The lower end of a vertical ball-screw axis. It holds the screw's thrust bearings and closes the foot of a channel-shaped body.

- Datum: the body's lower end, and the inner face of its back wall; x across from the middle.
- Channel: 96 wide inside. A front cover's inner face lies 70 ahead of the back wall.
- Screws: M4 through the back wall at x = ±36, M3 through the cover at x = ±15, all 11 up.
- Ball screw axis: 40 ahead of the back wall. Two angular-contact bearings, 8 x 22 x 7, one on the other. A lock nut, 11 across flats and 6 high, sits below them.
- A flat keeper plate clamps the outer rings from above, with two M3 screws 19 each side of the axis.
- The slide comes down to 25, where it meets a 3 mm rubber pad.
- Thrust: 64 N in use, 670 N if the motor stalls against a stop, up or down.
- 200 a year.

With the slide stopping at 25 and a 3 mm pad, the top face belongs at 22. I fill that height with one milled 6061 block, 95.6 wide and 70 deep, which slides into the channel with 0.2 mm each side.

The bearing seat is 22 across and only 13.7 deep. The pair is 14 high, so the outer rings stand 0.3 proud and the keeper presses on them, not on the block.

Below the seat the bore narrows to 19. The shoulder has an area of 97 mm², so a 670 N stall loads it with 7 MPa. Upward thrust goes through the keeper's two M3 screws, about 67 MPa each. The 19 bore also gives room for the lock nut, which is 12.7 over its corners and stays wholly inside the block.

Tapped holes in the back, front and top take the body's, cover's and keeper's screws. Seat and shoulder are bored from the same side, so they stay true to each other.

CAD program (FreeCAD, mm):

```python
"""Z foot block."""

import FreeCAD as App
import Part
from FreeCAD import Vector

UP = Vector(0, 0, 1)
FRONT = Vector(0, -1, 0)
REAR = Vector(0, 1, 0)


def pm(a):
    return (-a, a)


PITCH = {3: 0.5, 4: 0.7, 5: 0.8, 6: 1, 8: 1.25, 10: 1.5, 12: 1.75}
BEAM_H = 102
BEAM_LIP = 3
Z_DEEP = 72
Z_COVER_T = 2
Z_BLOCK_T, Z_AXIS = 22, 40
THRUST = (22, 7)
THRUST_PROUD = 0.3  # the outer rings stand above the foot block, so that the keeper clamps them
KEEPER_SCREWS = [(x, 0) for x in pm(19)]
Z_REAR_SCREWS, Z_COVER_SCREWS = pm(36), [(Z_BLOCK_T / 2, x) for x in pm(15)]


def block(xs, ys, zs):
    return Part.makeBox(xs[1] - xs[0], ys[1] - ys[0], zs[1] - zs[0], Vector(xs[0], ys[0], zs[0]))


def drill(shape, d, depth, points, face=UP):
    """Holes from points on a face that looks the given way."""
    return shape.cut([Part.makeCylinder(d / 2, depth, Vector(*p), face * -1) for p in points])


def tap(shape, m, depth, points, face=UP):
    """Blind tapped holes, drilled three pitches deeper than the thread."""
    shape = drill(shape, m, depth, points, face)
    return drill(shape, m - PITCH[m], depth + 3 * PITCH[m], points, face)


def shifted(points, centre, z=0):
    return [(centre[0] + p[0], centre[1] + p[1], z) for p in points]


def z_bulkhead(t, cover_screws):
    """A plate across the body, in its own xy plane: y runs from the back wall's inner face to the front cover, so FRONT here looks toward the back wall and REAR toward the cover."""
    plate = block(pm(BEAM_H / 2 - BEAM_LIP - 0.2), (0, Z_DEEP - Z_COVER_T), (0, t))
    plate = tap(plate, 4, 9, [(x, 0, t / 2) for x in Z_REAR_SCREWS], FRONT)
    return tap(plate, 3, 6, [(y, Z_DEEP - Z_COVER_T, t / 2) for _, y in cover_screws], REAR)


foot = z_bulkhead(Z_BLOCK_T, Z_COVER_SCREWS)
foot = drill(foot, THRUST[0], 2 * THRUST[1] - THRUST_PROUD, [(0, Z_AXIS, Z_BLOCK_T)])
foot = drill(foot, THRUST[0] - 3, Z_BLOCK_T, [(0, Z_AXIS, Z_BLOCK_T)])
foot = tap(foot, 3, 7, shifted(KEEPER_SCREWS, (0, Z_AXIS), Z_BLOCK_T))

result = foot
Part.show(result)
```
